Joins a robot's forearm tube to the cast elbow behind it.

- Datum: the elbow's outlet face, 102 mm across. It has a 74 mm bore, 5 deep, and eight M4 threads on a 91 circle.
- The tube is 82 outside and bored to 76.6 for a depth of 26. Its end is 8 mm from the datum, with two opposite 3.98 mm pin holes 12.5 mm further on, each midway between two of the elbow's threads as seen along the tube.
- The tube is never taken off this piece, but the forearm must come off the elbow with a hexagon key, from the tube's side.
- Wires and an air hose run through, in a bundle under 15 mm.
- Load at worst: 459 N m in bending, sideways, if the arm is blocked.
- It stays visible between two painted parts. Handling and dust, indoors.
- 200 a year, one for each robot.

Bending at the elbow passes through this ring twice, by screws and by adhesive. With eight M4 on the 91 circle, the most loaded screw sees 2 x 459 / (8 x 0.0455) = 2.5 kN, under its 4 kN of preload. The plug, 76.4 mm across and 25 long, bears about 4 MPa in the glue line.

The flange fills the 8 mm between elbow and tube. Its counterbores are 4.4 deep, which leaves 3.6 mm under the heads. They pass the 82 mm tube by 0.5 mm, so a key goes straight in beside it.

A 73.9 mm spigot, 4 long, centres the ring in the elbow. Spigot, flange and plug are turned together from 6061-T6 hollow bar, so the tube stands square to the elbow. The 68 mm bore leaves the wires ample room.

Two cross holes are reamed in a jig for the pins. The ring is anodised black, as paint would chip around the screws.

CAD program (FreeCAD, mm):

```python
"""Forearm ring."""

import FreeCAD as App
import Part
from FreeCAD import Vector
from math import radians, sin, cos

SMALL_R = 41
PILOT_PLAY = 0.05
FORE_TUBE_WALL, PLUG_LEN, PLUG_WALL = 3, 25, 4
BOND_GAP = 0.1
TUBE_SKIM = 0.3
LINK_PIN_D = 4
ELBOW_END_R = 51
ELBOW_BORE_R = 37
ELBOW_SCREW_R = 45.5
FORE_RING_T = 8
CLEARANCE = {2.5: 2.9, 3: 3.4, 4: 4.5, 5: 5.5, 6: 6.6, 8: 9, 10: 11}
COUNTERBORE = {3: 6.5, 4: 8, 5: 10, 6: 11, 8: 15, 10: 18}
AXIS = Vector(0, 0, 1)


def section(*corners):
    """Half the section of a round piece, from corners (radius, z)."""
    points = [Vector(r, 0, z) for r, z in corners]
    return Part.Face(Part.makePolygon(points + points[:1]))


def polar(r, angles, z=0):
    """Places on a circle."""
    return [Vector(r * cos(radians(a)), r * sin(radians(a)), z) for a in angles]


def evenly(count):
    return [180 / count + 360 * k / count for k in range(count)]


def clear(places, d, depth, sunk):
    holes = []
    for place in places:
        holes.append(Part.makeCylinder(CLEARANCE[d] / 2, depth, place, -AXIS))
        holes.append(Part.makeCylinder(COUNTERBORE[d] / 2, sunk, place, -AXIS))
    return holes


FORE_PLUG_R = SMALL_R - FORE_TUBE_WALL + TUBE_SKIM - BOND_GAP
LINK_PIN_ANGLES = (90, 270)


def plug_pin_holes(r, shoulder):
    """Two pins clock each plug in its tube, so that the joints at the link's ends are parallel."""
    z = shoulder + PLUG_LEN / 2
    return [Part.makeCylinder((LINK_PIN_D + 0.02) / 2, PLUG_WALL + 0.5, place, Vector(-place.x, -place.y, 0))
            for place in polar(r, LINK_PIN_ANGLES, z)]


def forearm_ring_section():
    bore, pilot, top = FORE_PLUG_R - PLUG_WALL, ELBOW_BORE_R - PILOT_PLAY, FORE_RING_T + PLUG_LEN
    return section(
        (bore, -4),
        (pilot - 0.5, -4), (pilot, -4 + 0.5),
        (pilot, 0),
        (ELBOW_END_R - 0.3, 0), (ELBOW_END_R, 0.3),
        (ELBOW_END_R, FORE_RING_T - 1), (ELBOW_END_R - 1, FORE_RING_T),
        (FORE_PLUG_R, FORE_RING_T),
        (FORE_PLUG_R, top - 1), (FORE_PLUG_R - 1, top),
        (bore, top))


def forearm_ring_holes():
    return clear(polar(ELBOW_SCREW_R, evenly(8), FORE_RING_T), 4, FORE_RING_T, 4.4)


ring = forearm_ring_section().revolve(Vector(0, 0, 0), AXIS, 360)
result = ring.cut(forearm_ring_holes() + plug_pin_holes(FORE_PLUG_R, FORE_RING_T)).removeSplitter()
Part.show(result)
```
